Three identical planets share the load in the first stage of a servo gearbox, so 6,000 are needed a year. Each meshes with a 36-tooth sun and a 108-tooth internal ring, both module 0.8 with a 20° pressure angle, at a centre distance of 28.8 mm. It turns on needles with a 19 mm outer running diameter and 13 mm length, which roll directly in its bore. Thrust washers of 25 mm diameter face both ends, 15.2 mm apart. At peak each mesh carries 580 N along the pitch circle, in both directions, and the planet turns at 2,430 rpm on its pin. Grease is filled once for life. The gearbox as a whole may have 12 arcmin of play at its output.

Centre distance and module fix 36 teeth: 0.8 × (36 + 36) / 2 = 28.8 mm. The width is 15 mm, which leaves 0.2 mm between the washers.

On that width, 580 N gives 580 / (15 × 0.8) = 48 MPa of basic tooth load, which is low. Contact is harder, at nearly 800 MPa against the sun, and the bore is a needle race. Both need a hard skin, so I take 16MnCr5 and case harden it.

The blank is turned and the teeth hobbed, and the bore is ground after hardening. Each tooth is 0.03 mm thin. That gives running play within the 12 arcmin allowed and spares us grinding the flanks.

Between the 19 mm bore and the 26.8 mm roots there remains a rim of 3.9 mm, about twice the tooth height, so the ring stays stiff under the needles. Chamfers of 0.5 mm in the bore help the needle cage in, and 0.3 mm at the tips protects the hard edges.

CAD program (CadQuery, mm):

```python
"""Input planet."""

from math import acos, cos, degrees, radians, sin, tan
import cadquery as cq

LEAD = 0.5
MODULE, PRESSURE_ANGLE = 0.8, 20
PLANET_TEETH = 36
THINNING = 0.03  # off each tooth: 9 arcmin of play at the output
IN_FACE = 15
PLANET_BORE = 19


def polar(r, angle):
    return r * cos(radians(angle)), r * sin(radians(angle))


def flank(teeth, radius, thinning):
    """Half the angle of an involute tooth at that radius."""
    pitch_r, involute = MODULE * teeth / 2, lambda a: tan(a) - a
    base_r = pitch_r * cos(radians(PRESSURE_ANGLE))
    return 90 / teeth + degrees(involute(radians(PRESSURE_ANGLE)) - involute(acos(base_r / radius)) - thinning / 2 / pitch_r)


def toothed(teeth, root_r, foot_r, tip_r, thinning):
    """A spur gear with a tooth on +x, whose flanks run from foot_r to tip_r."""
    radii, pitch = (foot_r, (foot_r + tip_r) / 2, tip_r), 360 / teeth
    side = lambda middle, way: [polar(r, middle + way * flank(teeth, r, thinning)) for r in radii]
    face = cq.Workplane("XY").moveTo(*side(0, -1)[0])
    for middle in (k * pitch for k in range(teeth)):
        rising, falling = side(middle, -1), side(middle, 1)
        face = (
            face.threePointArc(*rising[1:])
            .threePointArc(polar(tip_r, middle), falling[-1])
            .threePointArc(falling[1], falling[0])
            .threePointArc(polar(root_r, middle + pitch / 2), side(middle + pitch, -1)[0])
        )
    return face.close()


def pinion(teeth, tip_d):
    pitch_r = MODULE * teeth / 2
    return toothed(teeth, pitch_r - 1.25 * MODULE, pitch_r - 0.9 * MODULE, tip_d / 2, THINNING)


def gear_blank(teeth, bore, width):
    tip_d = MODULE * (teeth + 2)
    return (
        cq.Workplane("XY")
        .circle(tip_d / 2)
        .circle(bore / 2)
        .extrude(width)
        .edges(cq.selectors.RadiusNthSelector(0))
        .chamfer(LEAD)
        .edges(cq.selectors.RadiusNthSelector(-1))
        .chamfer(0.3)
    )


blank = gear_blank(PLANET_TEETH, PLANET_BORE, IN_FACE)
gear = pinion(PLANET_TEETH, MODULE * (PLANET_TEETH + 2.2)).extrude(IN_FACE)

result = gear.intersect(blank)
```
